Two opposed coils tilt the robot's right leg module through 90°. This lever takes their pull, turns with the hub of a snapping silicone cross and moves the module. Five a year; sea water.

Datum: hub axis, distances aft from the cross's rear face.
- **Cross:** 10 mm deep, arms 3 mm thick at right angles, which at mid-travel stand 45° from upright. An 18 mm cap in front has four 2 mm holes on a 4.9 mm radius, for 1.7 mm screws reaching 4 mm in.
- **Fixed frame:** ends at 1 mm; opening 25 mm across.
- **Coils:** above and below, axes at 11 mm, 30 mm stroke each, 10 N peak. Their studs need 3.3 mm holes in a 3 mm plate, its rear face at 6 mm.
- **Module:** at mid-travel it hangs 45° outboard. Its flange lies 3 mm outside the plane through the hub axis in which the module hangs, with a 2.5 mm hole 9.5 mm down from the axis, at 14 mm, for a 2.2 mm tapping screw.

The stroke sets the lever. Over 90°, a seat 21 mm from the axis moves 2 × 21 × sin 45° = 29.7 mm, within the coil's 30. The lever stands upright at mid-travel, so it swings 45° each way.

Its plate is 3 mm thick, with arms 6 mm wide. At 10 N the bending at the hub disc's edge is 10 × 12 / 18 = 6.7 MPa, low for printed resin, and 5 mm fillets ease the corner.

Four 4.2 mm pegs stand between the cross's arms. Each is 4.9 × sin 45° − 2.1 = 1.36 mm from an arm's centre line, so it squeezes the 3 mm arm slightly. The pegs take the cap's screws. A 16 mm boss, 3 mm high, passes through the frame's opening and keeps the plate 2 mm behind it.

A 6 × 8 mm lug, turned 45°, runs aft and lies against the module's flange. The coil loads it with at most 210 / 9.5 = 22 N.

The piece prints pegs up. Small holes along the arms are spare.

The model, in CadQuery:

```python
"""Morph lever right.

The origin is on the hub axis at the plate's front face, 3 mm aft of the cross's rear face.
z points forward; at mid-travel y points up and x outboard.
"""

import cadquery as cq

ENDS = FRONT, REAR = -1, 1
MORPH_RANGE = 90
SMALL_PILOT = 1.3
PILOT = 1.7
STUD_SEAT = 3.3
EYE_D = 7
LIP_T = 1
PEG_D = 4.2
PEG_R = 4.9
CAP_D = 18
LEVER_T, LEVER_W, SPARE_D, SPARE_PITCH = 3, 6, 1.2, 2.5
FRAME_Y = -86
MORPH_CROSS_T = 10
MORPH_CROSS_Y = FRAME_Y + LIP_T
MORPH_LEVER_Y, MORPH_ARM, MORPH_EYE = -72, 26, 21
MODULE_Y = -11
BACK_W = 3
FLANGE_HOLES, FLANGE_DROP = range(10, 51, 8), 9.5


def lever_plate(arm, eye, disc):
    """A disc with two opposite arms, each with a terminal's seat and a row of spare holes."""
    spares = [arm - k * SPARE_PITCH for k in range(8)]
    eyes = [(0, eye), (0, -eye)]
    spare_holes = [(0, e * y) for e in ENDS for y in spares if y > disc / 2 + 1 and abs(y - eye) > EYE_D / 2]
    crotches = cq.selectors.BoxSelector((-LEVER_W, -disc, -LEVER_T), (LEVER_W, disc, 0))
    plan = cq.Workplane("XY")
    return (
        plan.slot2D(2 * arm + LEVER_W, LEVER_W, 90)
        .extrude(-LEVER_T)
        .union(plan.circle(disc / 2).extrude(-LEVER_T))
        .edges("|Z")
        .edges(crotches)
        .fillet(5)
        .union(plan.pushPoints(eyes).circle(EYE_D / 2).extrude(-LEVER_T))
        .cut(plan.pushPoints(eyes).circle(STUD_SEAT / 2).extrude(-LEVER_T))
        .cut(plan.pushPoints(spare_holes).circle(SPARE_D / 2).extrude(-LEVER_T))
    )


def pegs(body, z, length):
    """Four pegs that stand in the crotches of a cross, with lead-ins and holes for the cap's screws."""
    posts = cq.Workplane("XY", origin=(0, 0, z)).polarArray(PEG_R, 0, 360, 4).circle(PEG_D / 2).extrude(length)
    screws = (
        cq.Workplane("XY", origin=(0, 0, z + length))
        .polarArray(PEG_R, 0, 360, 4)
        .circle(SMALL_PILOT / 2)
        .extrude(-5.5)
    )
    return body.union(posts).faces(">Z").edges().chamfer(0.5).cut(screws)


shoulder = MORPH_LEVER_Y - MORPH_CROSS_Y - MORPH_CROSS_T
screw_z = MORPH_LEVER_Y - MODULE_Y + FLANGE_HOLES[-1]

lug = (
    cq.Workplane("XY")
    .center(0, -FLANGE_DROP)
    .rect(2 * BACK_W, 8)
    .extrude(screw_z - 3.5)
    .cut(cq.Workplane("YZ").center(-FLANGE_DROP, screw_z).circle(PILOT / 2).extrude(BACK_W, both=True))
    .rotate((0, 0, 0), (0, 0, 1), MORPH_RANGE / 2)
)

lever = lever_plate(MORPH_ARM, MORPH_EYE, CAP_D)
lever = lever.union(cq.Workplane("XY").circle((CAP_D - 2) / 2).extrude(shoulder))
lever = pegs(lever, shoulder, MORPH_CROSS_T)

result = lever.union(lug)
```
